We need an edge covering for the long straight edges of some teak-veneered plywood table panels, 18 mm thick. The finished edge is 840 mm long, and the covering runs its full length, over the ends of the shorter strips on the adjoining sides, so its own ends show at the table's corners.

Two such edges face each other 1 mm apart across a hinge. When the hinged panel is lifted a little past level, the upper parts of the edges press together. Hands, sleeves and cloths pass over them every day. The panel will be cut smaller to suit whatever thickness you pick, up to 4 mm. It must not look like plywood, and sanding or shaping after gluing must not cut the panel's thin veneer. Quantity: 8,000 a year.

Solid teak matches the veneer and can stand being pressed and rubbed, where a veneer tape would soon chip at the meeting edges. The strip is 840 x 18 x 2 mm, planed to thickness and crosscut.

All four edges of the outer face, including those across the ends, get a 1 mm radius. The ends need it because they form the visible corners of the panel. Half the thickness stays square behind the rounding, so the strip meets the panel's faces flush and the rounding never reaches the veneer. At the ends, though, the four short edges that run through the thickness also get a 1 mm radius, right down to the glue face. Left square for that last 1 mm, they would stand about 0.4 mm proud of the shorter strips, whose long outer edges are rounded to 1 mm too, and sleeves and cloths would catch there. Only the shorter strips lie behind these four edges, not veneer.

The rounding is done before gluing, which leaves no shaping to do beside the veneer afterwards. Satin lacquer goes on the outside only; the glue face stays bare.

The part in CadQuery (millimetres):

```python
"""Long lipping. A straight lipping, lying on its glue face."""

import cadquery as cq

LENGTH = 840
BOARD = 18
EDGE_R = 1
LIPPING = 2  # thickness; each strip is rounded before it is glued on, and the long ones form the corners
length = LENGTH
round_ends = True

# Rounded ends include their short edges through the thickness, to lie flush with the rounded shorter strips
show_edges = ">Z or |Z" if round_ends else ">Z and |X"
lipping = (
    cq.Workplane("XY")
    .box(length, BOARD, LIPPING, centered=(True, True, False))
    .edges(show_edges)
    .fillet(EDGE_R)
)

result = lipping
```
